This part turns inside a brass gas valve and sets the flame. Its seat is a taper, 14 mm across at the mouth, 28 mm deep, narrowing 1 in 8 on diameter. Gas at 2.74 kPa enters at the small end and leaves by a 5 mm side port 20.5 mm below the mouth. Turned anticlockwise as its user sees it, the knob must give off at 0°, full at 90°, middle at 135° and low at 180°, with low no more than half of full through a 2.1 mm burner jet. An 8 mm spindle turns it by a 3 mm cross pin, which lies in line with the side port at off and whose centre moves from 8 to 3 mm above the mouth when pushed. A 3.1 mm stem slides through its axis past a 3 x 1.5 O-ring, with a 6.5 mm spring round it that presses the part home through a 7 mm washer, 0.5 mm thick, over the O-ring. Above the mouth there is 13.8 mm of room across. 20,000 a year.

A taper takes up its own wear and seals with grease, so the plug repeats the seat's 1 in 8. It is 0.04 mm smaller for the grease film and 26 mm long, which keeps its end off the bottom. Free-cutting brass C360 turns cleanly and laps well.

Gas rises into a 7.2 mm hollow at the small end and leaves by one of three side holes: 4 mm for full, 1.8 for middle and 1.4 for low. The low hole in series with the 2.1 mm jet passes 42% of full flow. At off, the nearest hole is a quarter turn from the port. But the slot is alike at both ends, so the plug also goes in half a turn out, and the 1.4 mm hole then stands open to the port at off. The neck's top is therefore marked with a 1 mm drill point above the 4 mm hole, which is set a quarter turn clockwise from the port at off, seen from the knob. Each valve must also be checked for gas at off with the stem pushed in.

Above the mouth a 13 mm neck has a slot 3.3 mm wide and 8 mm deep, in which the cross pin turns the plug yet slides through its whole push. Inside, an 8.2 mm bore takes the spindle, a 7.2 mm bore centres the spring, and a 5.5 mm recess squeezes the O-ring on the stem. Below it, 6 mm of reamed hole guides the stem.

The plug is turned from both ends, slotted and drilled; a brush takes the burrs out of its bores, and lapping comes last and removes those on the taper.

The model, in FreeCAD:

```python
"""Valve plug."""

import FreeCAD as App
import Part
from FreeCAD import Vector

TAPER_D = 14
TAPER = 1 / 8
OUTLET_Z = -20.5
PLUG_LENGTH, GREASE, NECK_D, NECK, FORK_W, FORK_Z = 26, 0.04, 13, 9, 3.3, 1
SPINDLE_BORE, SPINDLE_BORE_Z, HOLLOW_D, HOLLOW = 8.2, -2.5, 7.2, 8.5
GUIDE_D = 25.4 / 8  # reamed for the stem, two diameters long
GLAND_D, GLAND_Z, GLAND = 5.5, -9.5, 2  # for a 3 x 1.5 O-ring
PLUG_PORTS = {90: 4, 135: 1.8, 180: 1.4}  # knob angle: hole, for high, middle and low
MARK_D = 1  # a drill point above the 4 mm hole shows which way round the plug goes in

points = [
    Vector((TAPER_D - GREASE - TAPER * PLUG_LENGTH) / 2, 0, -PLUG_LENGTH),
    Vector((TAPER_D - GREASE) / 2, 0, 0),
    Vector(NECK_D / 2, 0, 0),
    Vector(NECK_D / 2, 0, NECK),
    Vector(SPINDLE_BORE / 2, 0, NECK),
    Vector(SPINDLE_BORE / 2, 0, SPINDLE_BORE_Z),
    Vector(HOLLOW_D / 2, 0, SPINDLE_BORE_Z),  # centres the spring
    Vector(HOLLOW_D / 2, 0, GLAND_Z),
    Vector(GLAND_D / 2, 0, GLAND_Z),
    Vector(GLAND_D / 2, 0, GLAND_Z - GLAND),
    Vector(GUIDE_D / 2, 0, GLAND_Z - GLAND),
    Vector(GUIDE_D / 2, 0, HOLLOW - PLUG_LENGTH),
    Vector(HOLLOW_D / 2, 0, HOLLOW - PLUG_LENGTH),
    Vector(HOLLOW_D / 2, 0, -PLUG_LENGTH),
]
profile = Part.Face(Part.makePolygon(points + points[:1]))
plug = profile.revolve(Vector(0, 0, 0), Vector(0, 0, 1), 360)

fork = Part.makeBox(FORK_W, 2 * NECK_D, NECK, Vector(-FORK_W / 2, -NECK_D, FORK_Z))
plug = plug.cut(fork)

for angle, d in PLUG_PORTS.items():
    port = Part.makeCylinder(d / 2, TAPER_D, Vector(0, 0, OUTLET_Z), Vector(0, -1, 0))
    port.rotate(Vector(0, 0, 0), Vector(0, 0, 1), -angle)
    plug = plug.cut(port)

mark_at = Vector(-(NECK_D + SPINDLE_BORE) / 4, 0, NECK)  # in the middle of the neck's wall
plug = plug.cut(Part.makeCone(MARK_D / 2, 0, 0.3 * MARK_D, mark_at, Vector(0, 0, -1)))

result = plug
Part.show(result)
```
